- Job: hold a depth camera that looks up and forward out of a robot's nose.
- Datum: front face of an upright steel bulkhead, at the height of two M3 threads, x ±14. The bulkhead ends 7 mm above them, and a window in it, 150 mm wide, begins 7 mm below them.
- Camera: 60 x 17 x 11 mm, 25 g, with two M3 threads 40 mm apart in its back and a plug, 6.6 x 4.6 mm, between them.
- Middle of the camera's back: 32.9 mm ahead of the datum and 57.5 mm below it. The view leans forward 41 degrees from vertical.
- Dry interior; only the jolts of door sills.
- Quantity: 1,500 a year.

25 g is no load; the bracket has to keep an angle. One strip of 2 mm galvanised steel, 54 mm wide, does this with a single bend, so only one angle can go wrong. Lasering and folding need no tool of their own, and the zinc is already on the sheet.

The foot stands against the bulkhead and ends level with its top. Below the screws the strip bends forward by 49 degrees, which puts the leg square to the camera's view. The leg ends 8 mm past the camera's middle, just behind its 17 mm body.

A 16 x 10 mm window lets the plug through. All four screw holes are 3.4 mm.

CAD program (FreeCAD, mm):

```python
"""Base camera bracket, drawn where it stands in the robot: x runs to the robot's left, y to its rear, z up from the floor.

The brief's datum, midway between the bulkhead's two threads, lies at (0, -185, 208).
"""

import FreeCAD as App
import Part
from FreeCAD import Vector
from math import radians, tan

X, Y = Vector(1, 0, 0), Vector(0, 1, 0)
SIDES = (1, -1)  # left, right
CLEAR = {2: 2.4, 3: 3.4, 4: 4.5, 5: 5.5, 6: 6.6, 8: 9, 10: 11}  # clearance holes, ISO 273
RECESS_Y = -211
RECESS_Z = 181
RECESS_SLOPE = 41
BASE_EYE = App.Placement(
    Vector(0, RECESS_Y - 19, RECESS_Z - 19 * tan(radians(RECESS_SLOPE))), App.Rotation(X, RECESS_SLOPE)
) * App.Placement(Vector(0, 0, -3), App.Rotation())
THIN = 2
BULKHEAD_Y = 185
CAMERA_PITCH = 40
CAMERA_BACK = 15.5
BASE_CAMERA_SCREWS = [(s * 14, 208) for s in SIDES]


def holes(points, axis, d, depth):
    """Round holes that reach depth to either side of the points."""
    return [Part.makeCylinder(d / 2, 2 * depth, p - axis * depth, axis) for p in points]


def round_bend(shape, point, radius):
    """Rounds the edge whose middle lies at the point."""
    return shape.makeFillet(radius, [e for e in shape.Edges if (e.CenterOfMass - point).Length < 1e-3])


eye = BASE_EYE
foot_y = -BULKHEAD_Y
screws = BASE_CAMERA_SCREWS

seat = eye * App.Placement(Vector(0, 0, -CAMERA_BACK), App.Rotation())
reach = (foot_y - THIN - seat.Base.y) / seat.Rotation.multVec(Y).y
knee, tip = seat.multVec(Vector(0, reach, 0)), seat.multVec(Vector(0, -8, 0))

# The far side of the sheet, THIN behind the seat and the foot
far_reach = reach + THIN * tan(radians(90 - RECESS_SLOPE) / 2)
far_knee, far_tip = seat.multVec(Vector(0, far_reach, -THIN)), seat.multVec(Vector(0, -8, -THIN))
top = screws[0][1] + 7

half = CAMERA_PITCH / 2 + 7
section = [Vector(0, knee.y, top), knee, tip, far_tip, far_knee, Vector(0, foot_y, top)]
profile = Part.Face(Part.makePolygon(section + section[:1]))
bracket = profile.translated(X * -half).extrude(X * 2 * half)
bracket = round_bend(bracket, far_knee, 2 * THIN)
bracket = round_bend(bracket, knee, THIN)

# Camera window and screw holes, square to the seat
window = Part.makeBox(16, 10, THIN + 2, Vector(-8, -5, -THIN - 1))
window = window.makeFillet(2, [e for e in window.Edges if e.BoundBox.ZLength > 1])
cutters = [window] + [
    Part.makeCylinder(CLEAR[3] / 2, THIN + 2, Vector(s * CAMERA_PITCH / 2, 0, -THIN - 1)) for s in SIDES
]
cutters = [c.transformed(seat.toMatrix()) for c in cutters]

cutters += holes([Vector(x, foot_y, z) for x, z in screws], Y, CLEAR[3], 3)

result = bracket.cut(cutters)
Part.show(result)
```
